- Insulates one flank of a motor tooth from the coil wound on it. Two per tooth, 24 per motor, 288,000 a year.
- Datum: motor axis, with x out along the tooth's centre line. The stack is 58 mm long.
- Tooth flank: 8 mm off the centre line, from x = 55 to 70 mm.
- Yoke face: at x = 70 mm, square to the flank, 10.75 mm wide as far as the segment's edge. Inside corners have R0.5.
- Tooth tip: flares from the flank at 60° for 4 mm.
- Coil: 1.6 mm wire under tension, its inner side 8.35 mm off the centre line.
- 200 V motor supply; wire to 125 °C.
- Resin is poured round everything later.

Only 0.35 mm lies between iron and wire, and every 0.1 mm costs copper. A moulded wall that thin would be hard to fill over 58 mm, so the liner is a 0.3 mm polyester laminate, formed hot over a bar and trimmed. Its film bears 130 °C, 5 K over the hottest wire.

The section follows the iron in three runs: 10.4 mm under the yoke, 15 mm along the tooth and 3 mm onto the flared tip. The yoke leg stops about 0.35 mm short of the segment's edge, so it cannot be pinched when segments close up. The lip on the tip and the yoke leg keep the liner from shifting in or out along the tooth. Both open away from the flank, so neither stops it from lifting off or sliding endways: the winding fixture must hold it until the first turns trap it.

The bends have R0.6 outside, which clears the R0.5 corners of the iron. At 61 mm long, the liner stands 1.5 mm past the stack at each end and lengthens the path from wire to iron.

The model, in build123d:

```python
"""Slot liner."""

import math
from build123d import *

STACK = 58
YOKE_X = 70
TOOTH_W = 16
TIP_X = 55
TIP_W = 23
TIP_EDGE_X = 53
LINER_T, LINER_BEND, LINER_LEG, LINER_LIP, LINER_L = 0.3, 0.3, 10.4, 3, STACK + 3  # past the iron at both ends, for creepage


def polar(radius, angle):
    return radius * math.cos(math.radians(angle)), radius * math.sin(math.radians(angle))


LINER_LIP_ANGLE = math.degrees(math.atan2((TIP_W - TOOTH_W) / 2, TIP_X - TIP_EDGE_X))


def liner_profiles():
    """The film's two sides on one flank of a tooth: under the yoke, along the tooth, onto its tip."""
    y, lip = TOOTH_W / 2, polar(LINER_LIP, 180 - LINER_LIP_ANGLE)
    shift = LINER_T * math.tan(math.radians(LINER_LIP_ANGLE / 2))
    across = LINER_T / math.cos(math.radians(LINER_LIP_ANGLE))
    outer = [(YOKE_X, y + LINER_LEG), (YOKE_X, y), (TIP_X, y), (TIP_X + lip[0], y + lip[1])]
    inner = [(outer[3][0], outer[3][1] + across), (TIP_X + shift, y + LINER_T), (YOKE_X - LINER_T, y + LINER_T), (YOKE_X - LINER_T, y + LINER_LEG)]
    return outer, inner


y, (outer, inner) = TOOTH_W / 2, liner_profiles()
with BuildPart() as liner:
    with BuildSketch() as section:
        Polygon(*outer, *inner, align=None)
        fillet([v for v in section.vertices() if abs(v.Y - y) < 0.01], LINER_BEND + LINER_T)
        fillet([v for v in section.vertices() if abs(v.Y - y - LINER_T) < 0.001], LINER_BEND)
    extrude(amount=LINER_L / 2, both=True)

result = liner.part
```
